- Stiffens a bridge that carries a water cannon across two rails of a firefighting robot.
- Datum: middle of the bridge, level with the rails' tops.
- Bridge: stainless 316 strip, 50 × 6.35 mm. Its underside is flat at 26.9 mm up to 60 mm either side, slopes to 0 at 185 mm, and runs flat to the rails. Its lower bends have an outside radius of 14.35 mm.
- Rails: 25.4 mm tube, centres 225 mm either side.
- U-bolts pass through the strip's middle line, with M8 nuts underneath, so this part stands 20 mm behind that line.
- The hull's lid lies 24.8 mm below the datum.
- One of the two also carries an electronics tray, 32 to 152 mm off the middle, at 14 to 18.7 mm below the datum.
- Load: 3.1 kN down at the middle, from the jet's recoil.
- Constant spray.
- 40 a year.

On a 450 mm span, 3.1 kN makes 349 N m in the middle. The strip alone would see about 1,040 MPa and fold. An upright plate under it turns the section into a T, though a lopsided one, since the plate stands 20 mm off the middle line. With 6.35 mm plate 45.6 mm deep in the middle, the stress falls to about 82 MPa if the bridge is held from bending sideways, and to about 106 MPa if it is free to. Stainless 316 yields at about 205 MPa.

The upper edge follows the strip's underside, bends included, so short stitch welds can join them without gaps. Stitches instead of one long seam keep the bridge straight.

The lower edge is straight, 18.7 mm below the rails' tops. That leaves 6 mm over the lid, and puts it level with the tray's underside. The ends stop at 208 mm, 4 mm short of the rail tubes. Beyond them the bending is down to 26 N m, which the strip takes alone.

Stainless 316 matches the strip for welding and stands the spray. The part is a single laser cut, with no holes or folds.

CAD program (build123d, mm):

```python
"""Bridge web. x runs along the bridge and y up, both from the datum; z = 0 is the plate's rear face, 23.2 mm behind the strip's middle line."""

from build123d import *

FLAT = 6.35
SKIN = FLAT  # of hull, lid and bridges
WALL_R = 8
RAIL_Z = 466
RAIL_D = 25.4
BRIDGE_Z = 512
BRIDGE_TOP = 60
BRIDGE_KNEE = 185
BRIDGE_END = 256
BRIDGE_FOOT = RAIL_Z + RAIL_D / 2
WEB_Z = 460
WEB_Y = 208
SKIN_R = WALL_R
BRIDGE_RISE = BRIDGE_Z - SKIN - BRIDGE_FOOT
BRIDGE_PATH = [(-BRIDGE_END, 0), (-BRIDGE_KNEE, 0), (-BRIDGE_TOP, BRIDGE_RISE), (BRIDGE_TOP, BRIDGE_RISE), (BRIDGE_KNEE, 0), (BRIDGE_END, 0)]

# stiffens the bridge against the jet's recoil
low = WEB_Z - BRIDGE_FOOT
with BuildPart() as web:
    with BuildSketch() as outline:
        Polygon((-WEB_Y, 0), (-WEB_Y, low), (WEB_Y, low), (WEB_Y, 0), *BRIDGE_PATH[4:0:-1], align=None)
        fillet(outline.vertices().filter_by_position(Axis.X, -BRIDGE_KNEE - 1, BRIDGE_KNEE + 1), SKIN_R + SKIN)
    extrude(amount=SKIN)

result = web.part
```
